- Job: carries the pull of a balancing rod into the forked foot of a robot's lower arm.
- Datum: inner face of the near cheek; distances run toward the far cheek.
- Near cheek: 40 H7 bore, from 0 back to −41 mm. Far cheek: 60 H7 bore, from 159 to 211 mm.
- Rod bearing: 50 mm bore, 23 mm wide, centred at 29 mm. A loose spacer ring fills the 17.5 mm between it and the near cheek. The inner ring must be held sideways.
- A lip seal for a 58 mm shaft runs from 44 to 54 mm.
- Load: up to 60 kN across the shaft at the bearing, pulsing with each arm movement.
- Goes in from the far side after the rod is in place, and must come out again for service.
- 400 a year.

Since the shaft enters from one side only, its diameters must fall along the way: 60, 58, 50 and 40 mm. Each step does a job. The 60 and 40 mm ends are pressed into the cheeks. The 58 mm length carries the seal, and its end at 40.5 mm is the shoulder that holds the bearing against the spacer. The 50 mm seat is ground for the inner ring.

The bearing sits close to the near cheek, which keeps the bending down. With the shaft held at the middles of its seats, 202 mm apart, 60 kN makes 2.2 kN·m under the bearing. On 50 mm that is about 180 MPa. The step down to 40 mm sees about 145 MPa. Both pulse, so I turn the shaft from tempered 42CrMo4.

The whole shaft is 246 mm long. Two press fits won't let go by hand, so the large end has an M16 thread, 24 mm deep, for a puller.

The part in CadQuery (millimetres):

```python
"""Eye shaft. z = 0 is the outer end of the 60 mm seat, 209 mm from the brief's datum, and z runs toward the near cheek.

BALANCER_Y, EYE_PAD_Y and ARM_OUTSIDE count from the near cheek's outer face, 41 mm behind that datum."""

import math
import cadquery as cq

LEAD_IN = 0.8
PITCH = {16: 2}
DRILL_POINT = 118


def tight(d):
    """A ground shaft for a press fit in an H7 bore: larger by twice that bore's tolerance."""
    return d + (0.04 if d <= 30 else 0.05 if d <= 50 else 0.06 if d <= 80 else 0.07)


def tip(d):
    return d / 2 / math.tan(math.radians(DRILL_POINT / 2))


# spherical roller bearing 22210
BEARING_BORE, BEARING_WIDTH = 50, 23
BEARING_SHAFT = BEARING_BORE + 0.012  # k5
BALANCER_Y = 70
EYE_COLLAR, EYE_PAD_Y = 58, 41  # the inner ring is held between the shaft's collar and a spacer on the cheek's pad
ARM_OUTSIDE = 250
SPACER_LENGTH = BALANCER_Y - BEARING_WIDTH / 2 - EYE_PAD_Y

# Steps along z from 0, with a lead-in at every edge
EYE_SHAFT = (
    cq.Workplane("XY")
    .circle(tight(60) / 2).extrude(52)
    .faces("<Z").edges().chamfer(LEAD_IN)
    .faces(">Z").edges().chamfer((tight(60) - EYE_COLLAR) / 4)
    .faces(">Z").workplane()
    .circle(EYE_COLLAR / 2).extrude(ARM_OUTSIDE - 52 - BALANCER_Y - BEARING_WIDTH / 2)
    .faces(">Z").edges().chamfer(LEAD_IN)
    .faces(">Z").workplane()
    .circle(BEARING_SHAFT / 2).extrude(BEARING_WIDTH + SPACER_LENGTH - 1)
    .faces(">Z").edges().chamfer(LEAD_IN)
    .faces(">Z").workplane()
    .circle(tight(40) / 2).extrude(38)
    .faces(">Z").edges().chamfer(LEAD_IN)
)

# Tapped hole in the outer end
d, depth = 16, 24
core = d - PITCH[d]
drilled = depth + 2 * PITCH[d]
tapped = (
    cq.Workplane("XZ")
    .polyline([
        (0, -1), (d / 2, -1), (d / 2, depth), (core / 2, depth),
        (core / 2, drilled), (0, drilled + tip(core)),
    ])
    .close()
    .revolve(360, (0, 0, 0), (0, 1, 0))
)

result = EYE_SHAFT.cut(tapped)
```
